- Carries one side of a tilting camera head on a ball bearing, and lets a cable through along the tilt axis.
- Datum: outer face of the head's side plate, on the tilt axis. Inward is positive.
- Side plate: 10 mm thick, bore 31 mm, four M5 threads on a 52 mm circle.
- Bearing: 25 mm bore, 12 mm wide, from 22 to 34 mm. It is already in its fixed housing when this part goes in from outside.
- A rubber seal, 17 mm across and 10 mm long, closes round the 5 mm cable at the outer end.
- Outside the plate, an electronics case begins 65 mm below the axis.
- Load: 1 kN across the axis at the bearing, in a shock. Tilts 33° each way.
- Outdoors, under a cover.
- 25 a year.

Since it goes in from outside, every diameter steps down inward. A 68 mm flange, 6 mm thick, takes four M5 screws. A 30.95 mm pilot centres it in the plate and runs on to the bearing, where it forms the shoulder. The journal is 24.97 mm: a slip fit, so the part can be pushed into a bearing that can't be pressed from behind, and retaining compound then holds the ring.

The seal sets the bore at 17 mm, right through. The journal's wall is then 4 mm. The pilot has 0.05 mm of play in the plate, so the lever runs from the bearing's middle to the flange. A load of 1 kN on these 28 mm stresses the pilot to only 11 MPa, so aluminium 6061 is ample. It is turned and drilled.

The part in CadQuery (millimetres):

```python
"""Trunnion."""

import cadquery as cq

CLEAR = {3: 3.4, 4: 4.5, 5: 5.5, 6: 6.6, 8: 9, 10: 11, 12: 13.5, 16: 17.5}  # ISO 273 medium

BARREL_HALF = 82
CAP_T = 6
TRUNNION_T = 6
HEAD_PILOT = 31
SLOT_HALF = 100
HEAD_PLATE_T = 10

TRUNNION_L = SLOT_HALF + HEAD_PLATE_T - BARREL_HALF - CAP_T  # from the plate's outer face to the bearing

# Flange, pilot and bearing journal
trunnion = (
    cq.Workplane("XY", origin=(0, 0, -TRUNNION_T))
    .circle(68 / 2)
    .extrude(TRUNNION_T)
    .faces(">Z")
    .workplane()
    .circle((HEAD_PILOT - 0.05) / 2)
    .extrude(TRUNNION_L)
    .faces(">Z")
    .edges()
    .chamfer(0.5)
    .faces(">Z")
    .workplane()
    .circle(24.97 / 2)
    .extrude(12)
    .faces(">Z")
    .edges()
    .chamfer(0.8)
)

# Bore, chamfered at both ends along with the flange's rim
trunnion = (
    trunnion.faces(">Z")
    .workplane()
    .hole(17)
    .faces("<Z")
    .edges()
    .chamfer(1)
    .faces(">Z")
    .edges(cq.selectors.RadiusNthSelector(0))
    .chamfer(1)
)

# Bolt holes
trunnion = (
    trunnion.faces("<Z")
    .workplane()
    .polarArray(52 / 2, 45, 360, 4)
    .hole(CLEAR[5])
)

result = trunnion
```
